- Needed: 20,000 a year, for the vent plug of a flooded battery cell.
- Job: let hydrogen and oxygen out, up to 16 L/h, and stop a flame from outside reaching the gas inside.
- Datum: the plug's inner shelf, z = 0, on which the part stands.
- Socket: 37.6 mm bore at the shelf, widening slightly, up to z = 11.5. The joint there must be gas-tight.
- The shelf has an opening of about 32 mm. Two loose discs, 31.6 mm in diameter, lie just below and must be kept in. A peg on the upper one stands 1.6 mm above the shelf and reaches 12.75 mm from the axis.
- Free height: up to z = 83, so that the plug can still be lifted out.
- Load: 150 N sideways at the top, 300 N down.
- Acid mist from inside, dust and splashes from outside, -20 to +50 °C.

A flame dies in fine pores that take its heat away, so the whole wall is the filter. Coarse silicon carbide grit is pressed and fired so that its pores stay open; it stands acid and heat, and is left unglazed.

The dome is 37 mm in diameter and 45 mm high with a 5 mm wall. Above the socket its inside offers about 27 cm², so 16 L/h pass at under 2 mm/s. Its resistance when wet has to be tested. So has its stop to a flame, with hydrogen and oxygen mixed as the cell gives them off: they burn through very narrow gaps, and too coarse a grit would let the flame in.

A push of 150 N at the top acts 33.5 mm above the socket. With a section modulus of 3,560 mm³ this bends the wall with 1.4 MPa, little even for a porous ceramic.

Firing can change the diameter by 1%, or 0.4 mm. The socket leaves 0.6 mm, so it still goes in, and glue fills the rest. The 27 mm bore keeps the discs below in place and clears the upper one's peg by 0.75 mm. The shape has no undercut, and its top rises by 4 mm to shed water.

CAD program (OpenSCAD, mm):

```openscad
// Filter dome. Open-pored ceramic: the gas leaves through its whole wall, which must stop a flame from entering.

$fn = 96;
eps = 0.01;

EDGE = 0.5;
DOME_D = 37;
DOME_H = 45;
DOME_RISE = 4;
DOME_WALL = 5;

r = DOME_D / 2;
w = DOME_WALL;

// Points from the straight side, round the shoulder of radius f, up the crown to the axis
function crown(r, h, rise, f, n = 24) =
    let (
        R = (r * r + rise * rise) / (2 * rise),
        a = acos((r - f) / (R - f)),
        y = h - R + (R - f) * sin(a)
    )
    concat(
        [for (i = [0 : n]) [r - f + f * cos(a * i / n), y + f * sin(a * i / n)]],
        [for (i = [1 : n])
            let (t = 90 - (90 - a) * (1 - i / n))
            [R * cos(t), h - R + R * sin(t)]]
    );

rotate_extrude()
    difference() {
        polygon(concat(
            [[0, 0], [r - EDGE, 0], [r, EDGE]],
            crown(r, DOME_H, DOME_RISE, w / 2)
        ));
        polygon(concat(
            [[0, -eps], [r - w, -eps]],
            crown(r - w, DOME_H - w, DOME_RISE - EDGE, w / 2)
        ));
    }
```
